- Keeps a loose cable off a turning lead screw inside a telescopic arm.
- The screw is 16 mm in diameter, turns at about 60 rpm and slides lengthwise inside the guard.
- One end of the guard sits in the screw's nut, the other in a plate. The bottoms of the two sockets are 409 mm apart, and the sockets are bored to suit the guard.
- The arm's inside wall is 11 mm from the screw's axis on the near side.
- A stainless sheet of about 90 g, which parts the cable's moving loop from the screw, is glued along the guard, and the cable is taped to it. No other load.
- Greased; 12 a year.

A plain tube does this, and the only real choice is its section. It must be over 16 mm inside and under 22 outside. I take 19 x 1 mm tube: the 17 mm bore clears the screw by 0.5 mm all round, and 1.5 mm stays free to the arm's wall.

With so little to carry, 1 mm of wall is enough: the tube weighs about 60 g, and with sheet and cable it sags by about 0.01 mm between its ends. It is 6063 aluminium, sawn to 409 mm and deburred, since the cable lies against it. It may be up to 1 mm short, as the sockets are 3 and 4 mm deep, but never long, or it holds the end plate off its place. Both ends are glued into their sockets, so it needs no holes or threads.

The part in build123d (millimetres):

```python
"""Screw guard."""

from build123d import *

LEAD_IN = 0.5
GUARD_X = (83, 492)
GUARD_D = 19


def turned(outside, inside=None, lead=LEAD_IN):
    """A revolve about Z. Both lists run z, d, z, d ... z; a pair of diameters is a cone. Outer corners get a lead-in."""
    def steps(row):
        for z0, d, z1 in zip(row[::2], row[1::2], row[2::2]):
            d0, d1 = d if isinstance(d, tuple) else (d, d)
            yield from (Vector(d0 / 2, z0), Vector(d1 / 2, z1))
    rim = [*steps(outside), *reversed([*steps(inside or (outside[0], 0, outside[-1]))])]
    rim = [p for p, q in zip(rim, rim[1:] + rim[:1]) if (p - q).length > 1e-6]
    points = []
    for a, p, b in zip(rim[-1:] + rim, rim, rim[1:] + rim[:1]):
        u, v = (p - a).normalized(), (b - p).normalized()
        broken = lead and p.X > 0 and u.cross(v).Z > 0.99 and min((p - a).length, (b - p).length) > 2.4 * lead
        points += [p - u * lead, p + v * lead] if broken else [p]
    revolve(Plane.XZ * Face(Wire.make_polygon(points)), Axis.Z)


bore = GUARD_D - 2
outside = GUARD_D
length = GUARD_X[1] - GUARD_X[0]

with BuildPart() as ring:
    turned((0, outside, length), (0, bore, length), lead=0)

result = ring.part
```
